Design the seat for two rails and a rack inside a plasma gantry's 3 mm sheet beam. Datum: front of the beam's web (y 0, forwards), mid-length (x 0), mid-height (z 0).

- Rails: 20 wide, 1,480 long, seats at y 11.5, z ±59; M5 every 60 from x 0. Blocks span 22 either side of each rail's centre line and clear its seat by 4.6.
- Rack: 12 square, x −670 to 630, back at y 25.5, teeth down, tips at z 23.9; M4 holes 7.5 above the tips, every 125 from x −645.
- A motor passes at y 5.5, z −35 to 23.
- On the web: nuts 2 high at z −43, x −700 to 600 every 260, and x 675, 730; 8 mm plugs at x 450, z 17.6 and −29.5; an M5 earth screw at x 722, z 9; an M12 switch at x 696, z 38.

Rack thrust is 670 N. A spring presses the pinion up into the rack; together with that thrust it pushes the rack up with as much as 540 N. Oily dust. 500 a year.

Three seats must be parallel over 1.5 m, and the beam's sheet can't provide that. One aluminium extrusion carries them all. At 740 m a year a die pays, and only the seats, the shoulder and the rib's ends need milling.

Two lands, 11.5 thick, take the rails. Under the upper one a shoulder stands 2.5 proud; the rail is pushed down on it and becomes the straight reference. The blocks still clear it by 2.1. Between the lower land and the rack's rib the web is 4 thick, which leaves the motor 1.5.

An 8 mm rib holds the rack. At 670 N of thrust the sprung pinion pushes it up with as much as 540 N, 17.5 mm from its root. Taken over 30 mm of length, that is 30 MPa. The rib ends with the rack.

Twenty-four M5 threads in the lands, midway between rail holes, take screws from behind the beam. Holes of 10 mm clear the nuts and plugs, one of 20 the earth screw, and an M12 thread takes the switch.

CAD program (CadQuery, mm):

```python
"""Rail bed. The upper rail is the master: it is pushed down on the milled shoulder.

Here y counts backwards from the beam's front lips, and z upwards: the front of the web lies at y 119, the beam's mid-height at z 196.
"""

import math
import cadquery as cq

CARRIAGE_X = -360  # where the carriage stands
BEAM_DEPTH = 122
BEAM_Z0 = 110
BEAM_Z1 = 282
BEAM_T = 3
BEAM_MID, WEB_Y = (BEAM_Z0 + BEAM_Z1) / 2, BEAM_DEPTH - BEAM_T
X_SWITCH_AT, BEAM_EARTH_AT = (696, 234), (722, 205)  # the X switch sees the upper block where the travel ends
SERVICE_X = 450
RAIL_W = 20
RAIL_L = 1480
RAIL_PITCH = 60
RAIL_HOLES = [(i - 12) * RAIL_PITCH for i in range(25)]
RAIL_SPREAD = 59
BED_WEB, BED_LAND, BED_SHOULDER, BED_RIB_W, BED_RIB_H = 4, 11.5, 2.5, 8, 25.5
BED_SCREWS = [s * (1.5 + 2 * i) * RAIL_PITCH for s in (-1, 1) for i in range(6)]
BED_RELIEF = 10
BED_EARTH_RELIEF = 20
RAIL_Y = WEB_Y - BED_LAND
MODULE = 1.25
PINION_TEETH = 20
PINION_R, RACK_PITCH = MODULE * PINION_TEETH / 2, MODULE * math.pi
RACK_TEETH = 331
RACK_HOLE_UP = 7.5
RACK_L = RACK_TEETH * RACK_PITCH
RACK_HOLES = [25 + 125 * i for i in range(11)]
BELT_PITCH = 5
SMALL_TEETH = 20
LARGE_TEETH = 60
SMALL_R, LARGE_R = (n * BELT_PITCH / math.tau for n in (SMALL_TEETH, LARGE_TEETH))
NEMA_HOLES = 47.14
X_PINION_AT = (-25, 208.6)
TRAY_SCREW_Z = 153
TRAY_SCREWS = [-700 + 260 * i for i in range(6)]
BRACKET_SCREWS = (675, 730)
PITCH = {3: 0.5, 4: 0.7, 5: 0.8, 6: 1, 8: 1.25, 12: 1}
SIDES = (-1, 1)


def polar(radius, angle, centre=(0, 0)):
    return (centre[0] + radius * math.cos(math.radians(angle)), centre[1] + radius * math.sin(math.radians(angle)))


def belt_centres(length):
    """Distance between the pulleys for a belt of this pitch length."""
    centres = length / 4
    for _ in range(30):
        lean = math.asin((LARGE_R - SMALL_R) / centres)
        centres = (length - math.pi * (LARGE_R + SMALL_R) - 2 * lean * (LARGE_R - SMALL_R)) / (2 * math.cos(lean))
    return centres


X_BELT, X_HEADING = 350, -16  # belt length, the way to the motor
X_MOTOR_AT = polar(belt_centres(X_BELT), X_HEADING, X_PINION_AT)

RAIL_LEVELS = [BEAM_MID + s * RAIL_SPREAD for s in SIDES]
SERVICE_HOLES = [(SERVICE_X, X_MOTOR_AT[1] + s * NEMA_HOLES / 2) for s in SIDES]
RACK_Y, RACK_Z = WEB_Y - BED_RIB_H, X_PINION_AT[1] + PINION_R - MODULE  # back face, tips of the teeth
RACK_X = CARRIAGE_X + X_PINION_AT[0] + PINION_R * math.radians((90 - X_HEADING) % (360 / PINION_TEETH)) - 73.5 * RACK_PITCH
WEB_NUTS = (*TRAY_SCREWS, *BRACKET_SCREWS)


def drilled(points, y, d, depth):
    """Holes that go in backwards from the points (x, z), on a front face at y."""
    return cq.Workplane("XZ", origin=(0, y, 0)).pushPoints(points).circle(d / 2).extrude(-depth)


def bed_section():
    """The bed's corners in (y, z)."""
    (low, high), rail, rib, rib_z = RAIL_LEVELS, RAIL_W / 2, BED_RIB_W / 2, RACK_Z + RACK_HOLE_UP
    return [(WEB_Y, low - rail), (WEB_Y, high + rail), (RAIL_Y, high + rail), (RAIL_Y, high - rail), (shoulder, high - rail), (shoulder, rib_z + rib),
            (RACK_Y, rib_z + rib), (RACK_Y, rib_z - rib), (web, rib_z - rib), (web, low + rail), (RAIL_Y, low + rail), (RAIL_Y, low - rail)]


shoulder, web = RAIL_Y - BED_SHOULDER, WEB_Y - BED_WEB
bed = cq.Workplane("YZ").polyline(bed_section()).close().extrude(RAIL_L / 2, both=True)
for start, end in ((-RAIL_L, RACK_X), (RACK_X + RACK_L, RAIL_L)):  # the rib ends with the rack
    bed = bed.cut(
        cq.Workplane("XY", origin=(start, RACK_Y, BEAM_Z0))
        .box(end - start, shoulder - RACK_Y, BEAM_Z1 - BEAM_Z0, centered=False)
    )

rack_screws = [(RACK_X + x, RACK_Z + RACK_HOLE_UP) for x in RACK_HOLES]
bed = (
    bed
    .cut(drilled([(x, z) for z in RAIL_LEVELS for x in (*RAIL_HOLES, *BED_SCREWS)], RAIL_Y, 5, BED_LAND))
    # Blind threads, drilled three pitches deeper.
    .cut(drilled(rack_screws, RACK_Y, 4, 10))
    .cut(drilled(rack_screws, RACK_Y, 4 - PITCH[4], 10 + 3 * PITCH[4]))
    .cut(drilled([X_SWITCH_AT], shoulder, 12, WEB_Y - shoulder))
    .cut(drilled([*[(x, TRAY_SCREW_Z) for x in WEB_NUTS], *SERVICE_HOLES], web, BED_RELIEF, BED_WEB))
    .cut(drilled([BEAM_EARTH_AT], web, BED_EARTH_RELIEF, BED_WEB))
)

result = bed
```
